The thin plastic cover round a robot's base comes in two halves, and each half needs two fixing points at its foot. This block is one of them: 800 a year.

Take the fixing screw's axis as datum, 249 mm from the robot's centre.

- Cover: ABS, 3 mm wall, inside radius 262 about the robot's centre, upright at this height. The block is joined to it for good
- Deck: a flat steel plate that lies on top of the block, with an M4 nut on the datum
- Screw: M4 × 16 button head, driven from below; the deck and its nut take up 5 mm of its length
- Load: 50 N in any direction, when staff push the robot by its cover
- Indoors, 10 to 35 °C

Joining to an ABS wall for good points to ABS for the block too, because one solvent or glue then suits both sides. The shape is flat, so it is milled from 10 mm sheet and drilled. A laser is no choice here: ABS this thick melts and can catch fire, its fumes contain hydrogen cyanide, and the edge to be joined would come out rough.

The outer edge follows the cover at radius 261.95, which leaves a film's width for the joint. At 50 wide and 10 high it offers about 500 mm². The 50 N load spread over that is 0.1 MPa. Pushed up or down, its 13 mm lever to the screw adds 50 × 13 / 833 = 0.8 MPa, still little for such a joint.

Ten millimetres also suits the screw: 16 less 10 leaves 6 for deck and nut. The hole is 4.5, so the cover can be shifted slightly before tightening. Inboard the block runs 11 mm past the screw's axis, which keeps the head fully on plastic.

CAD program (CadQuery, mm):

```python
"""Rim block."""

import cadquery as cq

BASE_R = 265
COVER_WALL = 3  # formed and rolled ABS covers
BLOCK_R = 238
BLOCK_T = 10
BLOCK_SCREW_R = 249
CLEAR = {3: 3.4, 4: 4.5, 5: 5.5, 6: 6.6, 8: 9}  # ISO 273, medium


def make_rim_block():
    rim = (
        cq.Workplane("XY")
        .center(-BLOCK_SCREW_R, 0)
        .circle(BASE_R - COVER_WALL - 0.05)
        .extrude(BLOCK_T)
    )
    return (
        cq.Workplane("XY")
        .box(40, 50, BLOCK_T, centered=(False, True, False))
        .translate((BLOCK_R - BLOCK_SCREW_R, 0, 0))
        .intersect(rim)
        .cut(cq.Workplane("XY").circle(CLEAR[4] / 2).extrude(BLOCK_T))
    )


result = make_rim_block()
```
